Welding guns of 220 kg bolt to this plate at the end of a robot arm; their centre of mass lies up to 300 mm in front of it and 250 mm off its axis, and the last joint twists it with up to 1,900 N m. On the arm side it sits on a reducer's output, 136 mm across and standing 5 mm out of a case, 160 across, that doesn't turn, with twelve M8 threads on a 100 mm circle, the first at 15°, and a 6 mm clocking pin on that circle at 0°; grease in the reducer's hollow must not get out, yet must be drainable from the front. To set the joint's zero, a gauge's two pins enter a 6 mm hole in the arm's housing, 60° anticlockwise from the clocking pin as seen from the gun, and one in the plate's rim. The guns need six M10 threads on each of two circles, 125 and 160 mm, from 30°, two 9 mm dowel holes on each at 0° and 180°, and a 76 mm centring recess, 12 deep. Plan for 400 a year, in weld spatter.

Guns are changed often, so threads and dowel holes must last: C45 steel, turned, drilled and reamed, then blackened, which doesn't alter the fits.

The disc is 180 across, which leaves 5 mm outside the threads of the larger circle, and 20 thick. If the gun's threads ran right through, screws that enter over 17 mm on the smaller circle would push the plate off the reducer's output, and over 22 on the larger one they would meet the fixed case. So the threads end at 13 and 16 mm, and only their 8.5 mm core holes run on to the back: a screw that is too long jams there. It doesn't clamp the gun then, so screws may enter 13 mm at most on the smaller circle and 16 on the larger. The dowel holes do run through, and the gun's dowels may enter 16 mm at most. A recess of 136 × 3 in the back centres it on the reducer. With the 12 mm gun recess in front, a closed web of 5 remains; it closes the reducer's hollow, and an M10 × 1 plug in its middle drains it. Liquid gasket between plate and output, only inside the circle of screws, keeps grease from creeping along the joint to the screw holes; the faces round the screws stay dry for their grip.

Twelve M8 screws at 24 kN and a friction of 0.15 hold 12 × 24 × 0.15 × 50 = 2,160 N m, above the 1,900 peak. Their heads sink below the face in 14 mm counterbores. They stand 15° away from the gun's threads and dowels, so at least 7 mm of metal lies between them. A 6 mm hole in the rim takes a pin gauge for setting the joint's zero.

The part in build123d (millimetres):

```python
"""Tool flange."""

import math
from collections import namedtuple
from build123d import *

LEAD_IN = 1
EDGE = 0.5
BACKLASH = 0.16
PITCH = {3: 0.5, 4: 0.7, 5: 0.8, 6: 1, 8: 1.25, 10: 1.5, 12: 1.75, 16: 2, 20: 2.5, 24: 3}
TAP_DRILL = {3: 2.5, 4: 3.3, 5: 4.2, 6: 5, 8: 6.8, 10: 8.5, 12: 10.2, 16: 14, 24: 21}
CLEAR = {3: 3.4, 4: 4.5, 5: 5.5, 6: 6.6, 8: 9, 10: 11, 12: 13.5, 16: 17.5}
WAYS = {"+X": (1, 0, 0), "-X": (-1, 0, 0), "+Y": (0, 1, 0), "-Y": (0, -1, 0), "+Z": (0, 0, 1), "-Z": (0, 0, -1)}


def side(way, at=(0, 0, 0)):
    """The plane through a point that looks along +X, -X, +Y and so on."""
    return Plane(origin=at, x_dir=(0, 1, 0) if "X" in way else (1, 0, 0), z_dir=WAYS[way])


def spots(way, centre, places):
    return [tuple(side(way, centre).from_local_coords((u, v, 0))) for u, v in places]


def polar(radius, angle):
    return radius * math.cos(math.radians(angle)), radius * math.sin(math.radians(angle))


def ring(way, centre, pcd, count, start=None):
    """Points on a bolt circle; they straddle the axes unless start is given."""
    return spots(way, centre, [polar(pcd / 2, (180 / count if start is None else start) + 360 * k / count) for k in range(count)])


Bore = namedtuple("Bore", "way floor d high cored fit", defaults=(0, False))
Spigot = namedtuple("Spigot", "way floor d spigot high")
Flat = namedtuple("Flat", "way floor wide long high turn", defaults=(0,))
Groove = namedtuple("Groove", "way floor d high bore")  # for a circlip
Back = namedtuple("Back", "way face inner outer high")  # the back of a flange, where screw heads bear
Drill = namedtuple("Drill", "way at d deep reamed", defaults=(False,))
Cheeks = namedtuple("Cheeks", "way centre d wide")  # the two inner faces of a fork, cut through its pin's bore
Sink = namedtuple("Sink", "way at d high")  # counterbores and spot faces, given by their floors
Tap = namedtuple("Tap", "way at d deep pitch", defaults=(None,))
Bolts = namedtuple("Bolts", "pcd count d")
Reducer = namedtuple("Reducer", "ratio d seat carrier long flange case out bore")
J1_REDUCER = Reducer(45, 440, 370, 300, 155, (90, 125), Bolts(410, 16, 16), Bolts(250, 16, 16), 140)
J2_REDUCER = Reducer(228, 330, 278, 240, 137, (25, 55), Bolts(304, 16, 12), Bolts(200, 12, 16), 60)
J3_REDUCER = Reducer(200, 295, 244, 214, 125, (23, 50), Bolts(270, 16, 12), Bolts(176, 12, 16), 60)
J6_REDUCER = Reducer(81, 200, 160, 136, 62, (30, 52), Bolts(181, 12, 8), Bolts(100, 12, 8), 30)
DOWEL, GUIDE_DOWEL, SMALL_DOWEL = (12, 28), (12, 40), (6, 16)  # diameter and length; half of the small one stands out of the reducer's output and clocks this plate
Key = namedtuple("Key", "wide high deep hub")  # DIN 6885 A, with its depth in the shaft and in the hub
KEY, WIDE_KEY, KEY_LONG = Key(5, 5, 3, 2.3), Key(8, 7, 4, 3.3), 14
ZERO_HOLE = (6, 8)  # a reamed pair lies across each joint; at zero the two pins of a gauge enter both
J6_ZERO = 60
Mitre = namedtuple("Mitre", "module teeth face bore hub front back")  # front and back: from the apex
LARGE_MITRE = Mitre(2.5, 32, 14, 30, 44, 34, 63)
FLANGE_D, FLANGE_THICK, FLANGE_RECESS, FLANGE_CIRCLES, FLANGE_DOWEL = 180, 20, (76, 12), (125, 160), 9
FLANGE_THREADS = (13, 16)  # depth on each circle; only the core holes run through, so a long screw jams before it reaches the reducer
Turned = namedtuple("Turned", "outer inner", defaults=((),))
TOOL_FLANGE = Turned([(FLANGE_D, FLANGE_THICK)], [(J6_REDUCER.carrier, 3), (0, FLANGE_THICK - FLANGE_RECESS[1]), (FLANGE_RECESS[0], FLANGE_THICK)])  # its web closes the J6 reducer


def rectangle(u0, u1, v0, v1, radius=0):
    return [(u0, v0, radius), (u1, v0, radius), (u1, v1, radius), (u0, v1, radius)]


def centred(wide, long, radius=0, u=0, v=0):
    return rectangle(u - wide / 2, u + wide / 2, v - long / 2, v + long / 2, radius)


def bent_corners(points):
    """For each corner (u, v[, radius]) of a closed outline: where its arc begins, its middle and where it ends."""
    flat, out = [Vector(p[0], p[1]) for p in points], []
    for k, (p, here) in enumerate(zip(points, flat)):
        back, on = (flat[k - 1] - here).normalized(), (flat[(k + 1) % len(flat)] - here).normalized()
        half = math.radians(back.get_angle(on)) / 2
        if len(p) > 2 and p[2]:
            reach = p[2] / math.tan(half)
            out.append((here + back * reach, here + (back + on).normalized() * (p[2] / math.sin(half) - p[2]), here + on * reach))
        else:
            out.append((here, None, here))
    return out


def outline(points):
    if sum(a[0] * b[1] - a[1] * b[0] for a, b in zip(points, points[1:] + points[:1])) < 0:
        points = points[::-1]
    arcs, edges = bent_corners(points), []
    for (a, middle, b), (following, _, _) in zip(arcs, arcs[1:] + arcs[:1]):
        if middle is not None:
            edges.append(Edge.make_three_point_arc(a, middle, b))
        if (following - b).length > 1e-6:
            edges.append(Edge.make_line(b, following))
    return Face(Wire(edges))


def spin(at, profile, mode=Mode.ADD):
    """Revolves (radius, height[, fillet]) about the plane's normal."""
    revolve(Plane(at.origin, at.x_dir, -at.y_dir) * outline(profile), Axis(at.origin, at.z_dir), mode=mode)


def pad(at, points, high, taper=0, mode=Mode.ADD):
    """Extrudes (u, v[, fillet]) from the plane, backwards if high is negative."""
    if high < 0:
        at, points = Plane(at.origin, at.x_dir, -at.z_dir), [(u, -v, *r) for u, v, *r in points]
    extrude(at * outline(points), abs(high), dir=at.z_dir, taper=taper, mode=mode)


def rod(at, d, start, end):
    return Solid.make_cylinder(d / 2, end - start, at.offset(start))


def turned_solid(at, profile):
    return Solid.revolve(Plane(at.origin, at.x_dir, -at.y_dir) * outline(profile), 360, Axis(at.origin, at.z_dir))


def drill_point(d):
    return d / 2 / math.tan(math.radians(59))


def tap_sizes(tap):
    """Pitch, core diameter and drilled depth of a tapped hole."""
    pitch = tap.pitch or PITCH[tap.d]
    return pitch, tap.d - pitch if tap.pitch else TAP_DRILL[tap.d], tap.deep + 3 * pitch


def facing(way, at):
    """Like side, for a named way or any direction."""
    return side(way, at) if way in WAYS else Plane(at, z_dir=way)


def cutters(cut):
    """The room that a machined feature takes out."""
    if isinstance(cut, Bore):
        r, lead = cut.d / 2, LEAD_IN * cut.fit
        return [turned_solid(side(cut.way, cut.floor), [(0, 0), (r, 0), *[(r, cut.high - lead)] * cut.fit, (r + lead, cut.high), (0, cut.high)])]
    if isinstance(cut, Spigot):
        return [turned_solid(side(cut.way, cut.floor), rectangle(cut.spigot / 2, cut.d / 2, 0, cut.high))]
    if isinstance(cut, Back):
        return [turned_solid(side(cut.way, cut.face), rectangle(cut.inner / 2, cut.outer / 2, -cut.high, 0))]
    if isinstance(cut, Flat):
        at = side(cut.way, cut.floor)
        return [Solid.extrude(at * (Rot(0, 0, cut.turn) * outline(centred(cut.wide, cut.long, 10))), at.z_dir * cut.high)]
    if isinstance(cut, Groove):
        return [rod(side(cut.way, cut.floor), cut.d, 0, cut.high)]
    if isinstance(cut, Cheeks):
        return [rod(side(cut.way, cut.centre), cut.d, -cut.wide / 2, cut.wide / 2)]
    if isinstance(cut, Sink):
        return [rod(side(cut.way, p), cut.d, 0, cut.high) for p in cut.at]
    if isinstance(cut, Drill):
        profile = [(0, 1), (cut.d / 2, 1), (cut.d / 2, -cut.deep), (0, -cut.deep - drill_point(cut.d))]
    else:
        _, core, deep = tap_sizes(cut)
        profile = [(0, 1), (cut.d / 2, 1), (cut.d / 2, -cut.deep), (core / 2, -cut.deep), (core / 2, -deep), (0, -deep - drill_point(core))]
    return [turned_solid(facing(cut.way, p), profile) for p in cut.at]


def machine(cuts):
    for kinds in ((Bore, Spigot, Back, Flat), (Groove, Cheeks, Sink, Drill, Tap)):
        if tools := [tool for cut in cuts if isinstance(cut, kinds) for tool in cutters(cut)]:
            add(tools, mode=Mode.SUBTRACT)


def circle_of(way, centre, bolts, start=None):
    return ring(way, centre, bolts.pcd, bolts.count, start)


def chamfered(steps, way):
    """(radius, z) along a stepped diameter, with its proud corners broken. way: 1 outside, -1 inside."""
    points, z0 = [], 0
    for k, (d, z1) in enumerate(steps):
        r = d / 2
        proud = [d and (j not in range(len(steps)) or way * (d - steps[j][0]) > 2 * EDGE) for j in (k - 1, k + 1)]
        points += [(r - way * EDGE, z0), (r, z0 + EDGE)] if proud[0] else [(r, z0)]
        points += [(r, z1 - EDGE), (r - way * EDGE, z1)] if proud[1] else [(r, z1)]
        z0 = z1
    return points


def turn(steps):
    inside = chamfered(steps.inner, -1) or [(0, 0), (0, steps.outer[-1][1])]
    spin(Plane.XY, chamfered(steps.outer, 1) + inside[::-1])


def gap_flank(module, count, backlash):
    """(radius, half angle of the gap) at four places up a 20 degree involute flank, from the root to past the tip."""
    pitch, angle = module * count / 2, math.radians(20)
    base, root = pitch * math.cos(angle), pitch - 1.25 * module
    involute = lambda a: math.tan(a) - a
    half = lambda r: (math.pi * module / 2 + backlash) / (2 * pitch) - involute(angle) + involute(math.acos(min(base / r, 1)))
    start = max(base, root + 0.1 * module)
    return [(r, half(r)) for r in (root, start, (start + pitch + module) / 2, pitch + 1.05 * module)]


def hob(teeth):
    """Cuts spur teeth about z; one tooth stands on +x."""
    left, right = ([Vector(r * math.cos(a), k * r * math.sin(a)) for r, a in gap_flank(teeth.module, teeth.count, BACKLASH)] for k in (1, -1))
    over = Vector(left[3].X + teeth.module, 0)
    lines = [(right[0], left[0]), (left[0], left[1]), (left[3], over), (over, right[3]), (right[1], right[0])]
    gap = Face(Wire([*(Edge.make_line(*pair) for pair in lines), Edge.make_three_point_arc(*left[1:]), Edge.make_three_point_arc(*right[1:])]))
    slot = Solid.extrude(Pos(0, 0, teeth.start - 0.2) * gap, (0, 0, teeth.end - teeth.start + 0.4))
    add([Rot(0, 0, 360 * (k + 0.5) / teeth.count) * slot for k in range(teeth.count)], mode=Mode.SUBTRACT)


def key_for(d):
    """A diameter of 30 takes the wide key, any other the narrow one."""
    return WIDE_KEY if round(d) == LARGE_MITRE.bore else KEY


def hub_keyway(bore, start, end, *size):
    wide, high = size or (key_for(bore).wide, key_for(bore).hub)
    pad(Plane.XY.offset(start), rectangle(0, bore / 2 + high, -wide / 2, wide / 2), end - start, mode=Mode.SUBTRACT)


def key_seat(d, z):
    """The plane of a keyway's floor on the +x side of a shaft along z."""
    return Plane((round(d) / 2 - key_for(d).deep, 0, z), (0, 0, 1), (1, 0, 0))


def key_outline(key):
    return centred(KEY_LONG, key.wide, key.wide / 2)


def shaft_keyways(d, places):
    for z in places:
        pad(key_seat(d, z), key_outline(key_for(d)), key_for(d).high, mode=Mode.SUBTRACT)


def dowels_of(unit):
    """Those of a reducer's case and of its carrier."""
    return (DOWEL, GUIDE_DOWEL) if unit in (J1_REDUCER, J2_REDUCER, J3_REDUCER) else (SMALL_DOWEL, SMALL_DOWEL)


def dowel_spot(way, centre, bolts):
    return ring(way, centre, bolts.pcd, 1, 0)[0]


def clocking(way, centre, bolts, dowel, spare=2):
    """A reamed hole on a bolt circle, between two screws."""
    return Drill(WAYS[way], [dowel_spot(way, centre, bolts)], dowel[0], dowel[1] / 2 + spare, True)


def carrier_dowel(way, centre, unit):
    return clocking(way, centre, unit.out, dowels_of(unit)[1])


def zero_hole(way, at):
    return Drill(WAYS.get(way, way), [at], *ZERO_HOLE, True)


FLANGE_FACE = (0, 0, FLANGE_THICK)
FLANGE_SCREWS = circle_of("+Z", (0, 0, FLANGE_THICK - 9), J6_REDUCER.out)
J6_DRAIN = (0, 0, FLANGE_THICK - FLANGE_RECESS[1])
FLANGE_CUTS = [Sink("+Z", FLANGE_SCREWS, 14, 9), Drill("+Z", FLANGE_SCREWS, CLEAR[8], 10),
               *[Tap("+Z", ring("+Z", FLANGE_FACE, pcd, 6, 30), 10, deep) for pcd, deep in zip(FLANGE_CIRCLES, FLANGE_THREADS)],
               Drill("+Z", [p for pcd in FLANGE_CIRCLES for p in ring("+Z", FLANGE_FACE, pcd, 2, 0)], FLANGE_DOWEL, FLANGE_THICK + 2, True),
               Tap("+Z", [J6_DRAIN], 10, 8, 1), carrier_dowel("-Z", (0, 0, TOOL_FLANGE.inner[0][1]), J6_REDUCER), zero_hole((*polar(1, J6_ZERO), 0), (*polar(FLANGE_D / 2, J6_ZERO), FLANGE_THICK / 2))]
steps = TOOL_FLANGE
teeth = None
hub = None
keys = ()
cuts = FLANGE_CUTS

with BuildPart() as piece:
    turn(steps)
    if teeth:
        hob(teeth)
    if hub:
        hub_keyway(hub[0], 0, steps.outer[-1][1], *hub[1:])
    shaft_keyways(steps.outer[0][0], keys)
    machine(cuts)

result = piece.part
```
